The fork at the end of a welding robot's forearm has a flat cheek on each side. One carries a belt drive, the other plugs and cables. One cover design shall fit both.

Interfaces, from the wrist axis, x along the forearm:
- cheek outline: two arcs of R47 about x = 0 and x = 125, joined by straight lines
- M4 threads at x = 38 and 87, y = ±39
- gasket 0.8 mm thick when squeezed
- belt side: pulleys at x = 0 and 125, with flanges of 33 mm up to 18.5 mm above the cheek and hubs of 18 mm up to 24 mm; at x = 125 also the end of the motor's 8 mm shaft, up to 25 mm, and a plate 84 mm in diameter and 4 mm high, which slides by 1 mm either way
- cable side, clear of the screws and measured from the line between the two centres: up to 13 mm high within 38 mm, up to 18 mm high within 32 mm

This end works among clamps, close to the arc: it gets knocks and spatter, and should be slim with no corners to catch. Screw heads mustn't stand out. 600 covers a year.

Knocks and spatter rule out thin plastic, and a domed shape with screw bosses can't be bent from sheet. A die-casting tool is too dear for 600 a year, so the cover is sand-cast in A356, faced at the rim, drilled and painted.

The rim follows the cheek: 219 × 94 mm. From there the flanks lean in to R40 at 17 mm and R23 at 30 mm, with the edges rounded to R9, so the end slides off a clamp. The same slopes let the pattern out of the sand.

Inside, the room is 26 mm deep. With the gasket that leaves 2.8 mm above the 24 mm hubs and 1.8 mm above the motor shaft. The wall is about 4 mm, which a sand mould fills reliably.

The sliding plate is too wide at 84 mm. Slid outward it reaches 42 + 1 = 43 mm from x = 125, and the wall stands there at about R43.1: a sand casting can't hold a gap of 0.1 mm, so the cover may foul the plate. A room 1 mm wider all round would leave only 2.8 mm of wall at the rim, too thin to cast reliably. So I ask the plate's designer to make it 82 mm in diameter: it then reaches 41 + 1 = 42 mm, which leaves 1.1 mm. The cover is drawn for that plate, and mustn't be fitted over one of 84 mm.

Four bosses merge with the side walls. Counterbores of 8 mm go down to a seat 5 mm above the rim, so the M4 heads lie in the flanks. The cover is symmetrical along its length and across it, so it fits both cheeks.

CAD program (CadQuery, mm):

```python
"""Oval cover."""

import math
import cadquery as cq

STOCK = 2
CLEARANCE = {3: 3.4, 4: 4.5, 5: 5.5, 6: 6.6, 8: 9, 10: 11}

FORK_LONG = 125
OVAL_COVER = ((47, 0), (46.8, 7), (40, 17), (23, 30))  # radius and height of its rim, shoulder, slope and crown
OVAL_SCREWS, OVAL_SCREW_SEAT = [(x, y) for x in (38, 87) for y in (-39, 39)], 5
OVAL_ROOM, OVAL_BOSS = ((43.2, 0), (43, 6), (37, 14.5), (21.5, 26)), 12


def oval(radius, height):
    return (
        cq.Workplane("XY", origin=(FORK_LONG / 2, 0, height))
        .slot2D(FORK_LONG + 2 * radius, 2 * radius)
        .val()
    )


def oval_loft(levels):
    wires = [oval(radius, height or -STOCK) for radius, height in levels]
    return cq.Workplane(obj=cq.Solid.makeLoft(wires, True))


def oval_cover_skin():
    return (
        oval_loft(OVAL_COVER)
        .edges()
        .filter(lambda e: e.Center().z > 5 and abs(e.startPoint().z - e.endPoint().z) < 0.01)
        .fillet(9)
    )


def oval_cover_room():
    room = oval_loft(OVAL_ROOM)
    top = OVAL_ROOM[-1][1]
    length = top + STOCK
    radius = OVAL_BOSS / 2 + 1
    for x, y in OVAL_SCREWS:
        boss = cq.Solid.makeCone(
            radius,
            radius - length * math.tan(math.radians(2)),
            length,
            cq.Vector(x, y + math.copysign(0.5, y), top),
            cq.Vector(0, 0, -1),
        )
        room = room.cut(cq.Workplane(obj=boss))
    return room


below = cq.Workplane("XY", origin=(FORK_LONG / 2, 0, -5)).box(300, 150, 10)

cover = oval_cover_skin().cut(oval_cover_room()).cut(below)

result = (
    cover.copyWorkplane(cq.Workplane("XY", origin=(0, 0, OVAL_SCREW_SEAT + 17)))
    .pushPoints(OVAL_SCREWS)
    .cboreHole(CLEARANCE[4], 8, 17)
)
```
